An orchard mower lifts its cutting deck with one screw actuator, and this part anchors the actuator's rear eye to the steel frame. Take the eye's pin as the datum. The frame rail's flat top lies 72.3 mm below it; the rail is 28 mm wide and 4 mm thick, and the middle of the eye is 10 mm inboard of the rail's inner edge. The pin is a shoulder screw: its 20 mm shoulder ends in line with that inner edge, and a 16 mm long M10 thread continues outwards. The actuator pulls forwards with up to 3,000 N and tilts by less than 4°. Its housing is 40 mm wide, starts 18 mm ahead of the pin, and reaches from 20 mm above the pin to 60 mm below it. A cover lies 69 mm above the pin. The place is wet and dusty, and 200 are needed a year.

The pull acts 72.3 mm above the rail, so the foot sees 3,000 x 0.0723 = 217 N m, which tips the bracket forwards and lifts its rear. I therefore run the foot backwards, from 6 mm ahead of the pin to 110 mm behind it. The far end of the weld then holds it down. At the foot, 8 mm plate 116 mm long is stressed to 217,000 / (8 x 116² / 6) = 12 MPa.

A flat plate in S235 is enough, laser cut and welded upright along the rail's inner edge. Its rear edge slopes down from the pin, since the bending moment grows towards the foot. Its front edge slopes back by 7° on the way down, and so stays 3 mm clear of the actuator's housing at every tilt. The thickness is there for the pin: it gives M10 a thread 8 mm long, and resists the twist from an eye that pulls 14 mm beside the plate's middle. The thread is tapped after welding.

The part in OpenSCAD (millimetres):

```openscad
// Actuator bracket. From its pin.

$fn = 96;

BLOCK = 8;
PIN_THREAD = 10;
RAIL_Z = 327;
LIFT_Z = 295;
LEVER = 108;
LEVER_LEAN = 15;
LEVER_TIP = LEVER * [cos(90 + LEVER_LEAN), sin(90 + LEVER_LEAN)];
ACTUATOR_Z = LIFT_Z + LEVER_TIP[1];

foot = RAIL_Z - ACTUATOR_Z;
eps = 0.01;

// The area inside a band drawn round circles [x, y, r].
module wrapped(circles) {
    hull()
        for (c = circles)
            translate([c[0], c[1]])
                circle(r = c[2]);
}

// Extrudes a section drawn in (y, z).
module along_x(start, end) {
    translate([start, 0, 0])
        rotate([90, 0, 90])
            linear_extrude(height = end - start)
                children();
}

module block(x0, x1, y0, y1, z0, z1) {
    translate([x0, y0, z0])
        cube([x1 - x0, y1 - y0, z1 - z0]);
}

difference() {
    along_x(-BLOCK / 2, BLOCK / 2)
        wrapped([[0, 0, 15], [10, foot - 10, 15], [125, foot - 10, 15]]);
    block(-BLOCK, BLOCK, -20, 150, foot - 30, foot);
    block(-BLOCK, BLOCK, 110, 150, foot - eps, 0);
    along_x(-BLOCK, BLOCK)
        circle(d = PIN_THREAD);
}
```
